This part ties together the two telescopes of a pair of opera glasses near the eye end, with their axes 65 mm apart, and carries a neck chain by split rings 1.6 mm thick, one at each outer end. On each axis a 19.95 mm stem passes through it; the stem's 21.8 mm flange bears on the rear face and a spacer tube, 21.4 mm outside and 20.1 mm inside, on the front face, clamping it there. A 9.45 mm bush with an 11.5 mm flange on the rear face passes through 5.4 mm above the midpoint between the axes and presses forward with up to 56 N when an eyepiece is pushed; the stems guide sliding tubes, so two mandrels hold them parallel until they are clamped, for which their bores must be in place within 0.05 mm, and 20,000 bright-finished parts are needed a year, no more than 100 mm wide.

Everything that meets this part bears on two parallel faces, so a flat plate does the job. I stamp it from 1.5 mm half-hard C260 brass strip, ream the three bores together, then polish and nickel plate it. Between the clamped rings, 56 N gives 56 × 43.6/8 = 305 N·mm: about 250 MPa beside the bush, within half-hard strip's yield.

The bores are 20 and 9.5 mm, H7, placed within 0.05 mm. The rings are 23.4 mm across. With edges rounded 0.4 mm for buffing, 22.6 mm stays flat under the 21.8 mm flange. The 12.8 mm hub likewise keeps 12.0 mm flat under the bush's 11.5 mm flange.

Hollows of 20 mm radius above and 11.5 mm below run tangent into rings and hub, so the polishing wheel meets no corner. They leave a waist of about 4.3 mm. Each eyelet is a 5 mm round end with a 2 mm hole, which passes the split ring and leaves 1.5 mm of metal outside it.

The part in OpenSCAD (millimetres):

```openscad
// Rear bridge.

$fn = 96;

SPACING = 65;
RISE = 5.4;  // focus axis above the optical axes
PLATE = 1.5;  // half-hard strip
PLATE_EDGE = 0.4;  // buffed round before plating
RING_D = 23.4;
HUB_D = 12.8;
SADDLE_R = 20;  // hollows of the upper and the lower edge
ARCH_R = 11.5;
RING_BORE = 20;
EYELET_X = 12.2;
EYELET_FLARE = 32;
EYELET_BLEND = 1;
EYELET_D = 5;  // a web of one thickness for the punch
EYELET_HOLE = 2;
SLEEVE_D = 9.5;

eyelets = true;
eps = 0.01;

ring = [SPACING / 2, 0];
hub = [0, RISE];

// Centre of the hollow that touches hub and ring, above (side = 1) or below (-1)
function hollow_centre(side, radius) =
    let (
        to_hub = radius + HUB_D / 2,
        to_ring = radius + RING_D / 2,
        span = norm(ring - hub),
        slope = atan2(ring.y - hub.y, ring.x - hub.x),
        angle = slope + side * acos((to_hub^2 + span^2 - to_ring^2) / (2 * to_hub * span))
    )
    hub + to_hub * [cos(angle), sin(angle)];

saddle = hollow_centre(1, SADDLE_R);
arch = hollow_centre(-1, ARCH_R);

tip = ring + [EYELET_X, 0];
across = [sin(EYELET_FLARE), cos(EYELET_FLARE)];  // square to the flared side
along = [-cos(EYELET_FLARE), sin(EYELET_FLARE)];  // from the tip towards the ring
root = tip + along * EYELET_D;

// The blend touches the flared side and the ring
blend_run = EYELET_X * cos(EYELET_FLARE)
    - sqrt((RING_D / 2 + EYELET_BLEND)^2
        - (EYELET_X * sin(EYELET_FLARE) + EYELET_D / 2 + EYELET_BLEND)^2);
seat = tip + along * blend_run;
blend = seat + across * (EYELET_D / 2 + EYELET_BLEND);

// Buffed side of the plate at radius r: dir = 1 for a disc, -1 for a hollow
function buffed_side(r, dir) = concat(
    [for (a = [0:15:90])
        [r - dir * PLATE_EDGE * (1 - sin(a)), PLATE_EDGE * (1 - cos(a))]],
    [for (a = [90:-15:0])
        [r - dir * PLATE_EDGE * (1 - sin(a)), PLATE - PLATE_EDGE * (1 - cos(a))]]
);

module disc(d) {
    rotate_extrude()
        polygon(concat([[0, 0]], buffed_side(d / 2, 1), [[0, PLATE]]));
}

// Cutter that leaves a buffed edge around it
module hollow(r) {
    rotate_extrude()
        polygon(concat(
            [[0, -eps], [r + PLATE_EDGE, -eps]],
            buffed_side(r, -1),
            [[r + PLATE_EDGE, PLATE + eps], [0, PLATE + eps]]
        ));
}

module hole(d) {
    translate([0, 0, -eps])
        cylinder(d = d, h = PLATE + 2 * eps);
}

// Web between hub and ring, bounded by the two hollows
module arm() {
    difference() {
        linear_extrude(PLATE)
            polygon([hub, saddle, ring, arch]);
        translate(saddle) hollow(SADDLE_R, $fn = 192);
        translate(arch) hollow(ARCH_R, $fn = 192);
    }
}

module eyelet() {
    hull() {
        translate(tip) disc(EYELET_D);
        for (side = [-1, 1])
            translate([root.x, side * root.y]) disc(EYELET_D);
    }
    for (m = [0, 1])
        mirror([0, m, 0])
            difference() {
                linear_extrude(PLATE)
                    polygon([ring, blend, seat]);
                translate(blend) hollow(EYELET_BLEND);
            }
}

module bridge() {
    difference() {
        union() {
            translate(hub) disc(HUB_D);
            for (m = [0, 1])
                mirror([m, 0, 0]) {
                    translate(ring) disc(RING_D);
                    arm();
                    if (eyelets) eyelet();
                }
        }
        for (side = [-1, 1])
            translate([side * SPACING / 2, 0]) hole(RING_BORE);
        translate(hub) hole(SLEEVE_D);
        if (eyelets)
            for (side = [-1, 1])
                translate([side * tip.x, 0]) hole(EYELET_HOLE);
    }
}

bridge();
```
